The rod joins a crank's bearing to a pump diaphragm, which alone guides its top. Datum: bearing centre, z toward the diaphragm, x outboard along the shaft.
- Bearing 6002 with C3 clearance: 32 mm outside, 9 mm wide, centred at x = 0. Inserted from outboard against a stop and held permanently.
- Diaphragm stud: M5, its end 7.5 mm below a seat at z = 40.6. A 10 mm shim ring lies on the seat. The stud is unscrewed for service.
- Motion: 5 mm stroke, tilting 2.9° each way, 2,800 rpm.
- Load: 155 N pull, 75 N push.
- Room along the shaft: x = -7.8 to 12.5. The chamber's floor is 22.5 mm below the bearing at its lowest.
- Low mass, since it has to be balanced.
- 10,000 a year, two in each pump.

Low moving mass and 10,000 pieces a year point to die-cast aluminium. A380 casts the shape, and only the bearing bore, the top face and the thread are machined.

The eye is 39 mm in diameter, which leaves 3.5 mm round the bearing. Its bore is 31.975 mm for a press fit, backed by retaining compound because warm aluminium eases its grip. A 1.5 mm lip on the inboard side stops the outer ring.

A web 4 mm thick narrows from about 20 mm at the eye to 8 mm near the top. The casting parts through its middle, so the draft falls away evenly on both sides.

At the top is a round boss of 9.4 mm, tapped M5 for 10 mm. The stud enters 7.5 mm, so it never bottoms, even with a thinner shim. Round the thread the boss has 50 mm² of metal, so 155 N gives about 3 MPa.

The model, in CadQuery:

```python
"""Connecting rod."""

import math
import cadquery as cq

DECK = 117
STUD_BOSS_D = 10
STUD_SEAT = 8
SHIM = 0.5  # nominal; each rod's is picked by gauge, in steps of 0.1, to set the top clearance
SHAFT_Z, THROW = 68, 2.5
ROD_L = math.hypot(DECK - SHAFT_Z, THROW)
ROD_TOP, ROD_EYE_D, ROD_X, ROD_TAP = ROD_L - STUD_SEAT - SHIM, 39, (-6, 5), 10
ROD_BEARING = (15, 20.4, 32, 9)
ROD_SEAT_D = 31.975
JOURNAL_L = ROD_BEARING[3]
STOCK = 0.4  # on the lip's face; the boss's top needs it too, but is drawn finished


def rod_casting():
    """Origin at the middle of the bearing, the stud toward +z; it parts at x = 0."""
    r, bore, (back, front) = ROD_EYE_D / 2, ROD_BEARING[2] / 2, ROD_X
    seat = -JOURNAL_L / 2 + STOCK
    profile = [
        (bore - 1.6, back),
        (r - 0.3, back),
        (r, 0),
        (r - 0.3, front),
        (bore + 0.3, front),
        (bore - 0.3, front - 1),
        (bore - 0.75, seat),
        (bore - 1.5, seat),
    ]
    eye = (
        cq.Workplane("XZ")
        .polyline([(x, -radius) for radius, x in profile])
        .close()
        .revolve(360, (0, 0), (1, 0))
    )
    web = (
        cq.Workplane("YZ")
        .polyline([(-12, 13), (12, 13), (4, ROD_TOP - 4), (-4, ROD_TOP - 4)])
        .close()
        .extrude(2, both=True, taper=3)
    )
    boss_r = STUD_BOSS_D / 2 - 0.3
    boss = (
        cq.Workplane("XZ")
        .polyline([(0, r - 1), (3, r - 1), (boss_r, r + 7), (boss_r, ROD_TOP), (0, ROD_TOP)])
        .close()
        .revolve(360, (0, 0), (0, 1))
    )
    return eye.union(web).union(boss)


casting = rod_casting()
bearing_seat = (
    cq.Workplane("YZ", origin=(-JOURNAL_L / 2, 0, 0))
    .circle(ROD_SEAT_D / 2)
    .extrude(2 * JOURNAL_L)
)
top = cq.Workplane("XY", origin=(0, 0, ROD_TOP))
stud_hole = top.circle(2.5).extrude(-ROD_TAP).union(top.circle(2.1).extrude(-(ROD_TAP + 1.5)))

result = casting.cut(bearing_seat).cut(stud_hole)
```
